A handwheel's hub is held on its shaft by one central screw, and we need the washer under that screw's head. The hub has a 20 mm bore with a 6 mm keyway that reaches 12.8 mm from the axis. Around the bore's front end is a recess 28 mm across and 2 mm deep, and the washer bears on its floor.

The screw is an M5 × 40 with a 9.5 mm pan head. The shaft ends 25 mm below the recess floor and is tapped 14 mm deep. In use the worst pull is 200 N, from both hands dragging the wheel off the shaft, and tightening comes on top. The washer is in full view, among oil and scale, and comes off whenever the hub does. Plan for 500 a year.

The washer has to bridge a 20 mm bore under a 9.5 mm screw head, so it works in bending. At 3 mm thick, a pull of 200 N bends it to about 13 MPa: 200 N × 6.75 mm / π over 32 mm³. The rest of its strength is left for tightening, which adds about 67 MPa for each kN.

The thickness also suits the screw. Of its 40 mm, 12 mm enter the shaft's 14 mm of thread. A washer under 1 mm would let the screw bottom before it clamps.

The outside is 27 mm, which drops into the 28 mm recess with 0.5 mm all round. Inside its chamfer it has a seat 3 mm wide around the bore, except at the keyway. The 5.5 mm hole clears the M5 screw.

It is turned, drilled and parted from C45 bar, and the seating side is faced so that it lies flat. Both outer edges have 0.5 mm chamfers, as fingers handle it. Zinc protects it.

The model, in CadQuery:

```python
"""End washer."""

import cadquery as cq

EDGE = 0.5
WASHER_D = 27
WASHER_T = 3
WASHER_HOLE = 5.5

washer = (
    cq.Workplane("XY")
    .circle(WASHER_D / 2)
    .extrude(WASHER_T)
    .edges("%CIRCLE")
    .chamfer(EDGE)
    .faces(">Z")
    .workplane()
    .hole(WASHER_HOLE)
)

result = washer
```
